Design the port upper rail of a welded frame for a small submersible. One a year.

Measure from the rail's middle, plus toward the stern. The frame's end faces are at -555 and 555 mm. Uprights meet the rail from below, and cross members from inboard, at -545, -75, 232 and 545. All are 20 mm square aluminium tube.

A pressure hull is held by 6 mm quick-release pins that cross the rail horizontally at -361 and 299. Their grip is 30 mm, of which the hull's lug takes 9. Each carries about 25 N.

A thruster mount bolts to the outboard face with two M5 bolts 52 mm apart, centred at 170. It must also fit at 118 and 92. Each bolt pulls up to 75 N. Pins and bolts lie at mid-height.

The rail works under water, and trapped air would upset the trim.

The pins leave 21 mm for the rail, and its neighbours are 20 mm square, so I use 20 x 20 x 3 mm tube in 6061-T6. It welds to them with flush faces. Length is 1,110 mm, from end face to end face.

All holes go straight across. The pins get 6.1 mm, close enough to locate the hull yet free by hand. The bolts get 5.5 mm at 66, 92, 118, 144 and 196. These five holes give all three mount positions, because two positions share the hole at 144.

Take one bolt's 75 N in the middle of the 307 mm bay: 75 x 307 / 4 = 5.8 N m. Through a bolt hole the section modulus is about 770 mm³, so the stress is 7.5 MPa.

Both ends stay open, so the rail floods and drains without extra holes. It is sawn, drilled, and anodised after the frame is welded.

The part in CadQuery (millimetres):

```python
"""Top rail."""

import cadquery as cq

CLEAR = {3: 3.4, 4: 4.5, 5: 5.5, 12: 12.2}  # ISO 273 clearance holes; that for M12 is close, to lie inside a face O-ring
TUBE, TUBE_WALL, TUBE_R = 20, 3, 1
FRAME_L = 1110
PIN_HOLE = 6.1
UPPER_HOOPS = (-361, 299)
SIDE_MOUNT_X = 170
HOLE_PITCH = 26
SPARE_HOLES = 3
SIDE_HOLES_X = [SIDE_MOUNT_X + HOLE_PITCH * k for k in (*range(-1 - SPARE_HOLES, 0), 1)]


def box_tube(length, w, h, wall, r):
    return (
        cq.Workplane("XY")
        .box(length, w, h)
        .edges("|X")
        .fillet(r)
        .faces(">X")
        .workplane(origin=(0, 0, 0))
        .rect(w - 2 * wall, h - 2 * wall)
        .cutThruAll()
    )


def across(xs, d):
    """Holes across a frame tube that lies along x."""
    return cq.Workplane("XZ").pushPoints([(x, 0) for x in xs]).circle(d / 2).extrude(TUBE, both=True)


tube = (
    box_tube(FRAME_L, TUBE, TUBE, TUBE_WALL, TUBE_R)
    .cut(across(SIDE_HOLES_X, CLEAR[5]))
    .cut(across(UPPER_HOOPS, PIN_HOLE))
)

result = tube
```
